Each small roller of a mecanum wheel needs a rigid inner part that turns on a fixed, greased 3 mm steel pin. A soft tread is moulded round it over the middle 39 mm, and must neither slide off nor touch the parts at the ends. From the roller's middle, the fixed faces that limit its sideways travel are at +21.8 and -21.7 mm; the one at -21.7 is a clip only 6 mm across. The roller carries up to 40 N across its axis and about 24 N along it, and turns at up to about 1,000 rpm when the robot drives sideways. There are 720 to make a year, for dusty indoor floors.

The core is its own bearing, so I turn it from nylon rod, PA6. On a 3 mm pin, 40 N over 43 mm is 40/(3 x 43) = 0.31 MPa. At 1,000 rpm the surface slides at 0.16 m/s, a light duty for greased nylon. The bore is 3.2 mm, with 0.3 mm chamfers to lead the pin in.

At 43 mm long it has 0.5 mm of end play between the fixed faces. The body is 9 mm in diameter. Each end has two collars, 11 mm across and 0.75 mm thick, with a groove between them. The inner collars hold the tread to its 39 mm and stop it creeping along. The core's end faces take the thrust, so the tread's ends never rub. The part is a plain spool, turned in two set-ups.

The part in OpenSCAD (millimetres):

```openscad
// Roller core. A spool; its end faces take the thrust.

$fn = 96;

tread_half = 19.5;
core_half = 21.5;
core_d = 9;
core_bore = 3.2;
collar_d = 11;
collar_t = 0.75;
collar_groove_d = 9.6;

module half_profile() {
    polygon([
        [core_bore / 2, 0],
        [core_d / 2, 0],
        [core_d / 2, tread_half],
        [collar_d / 2, tread_half],
        [collar_d / 2, tread_half + collar_t],
        [collar_groove_d / 2, tread_half + collar_t],
        [collar_groove_d / 2, core_half - collar_t],
        [collar_d / 2, core_half - collar_t],
        [collar_d / 2, core_half],
        [core_bore / 2 + 0.3, core_half],
        [core_bore / 2, core_half - 0.3]
    ]);
}

module core() {
    rotate_extrude()
        union() {
            half_profile();
            mirror([0, 1]) half_profile();
        }
}

core();
```
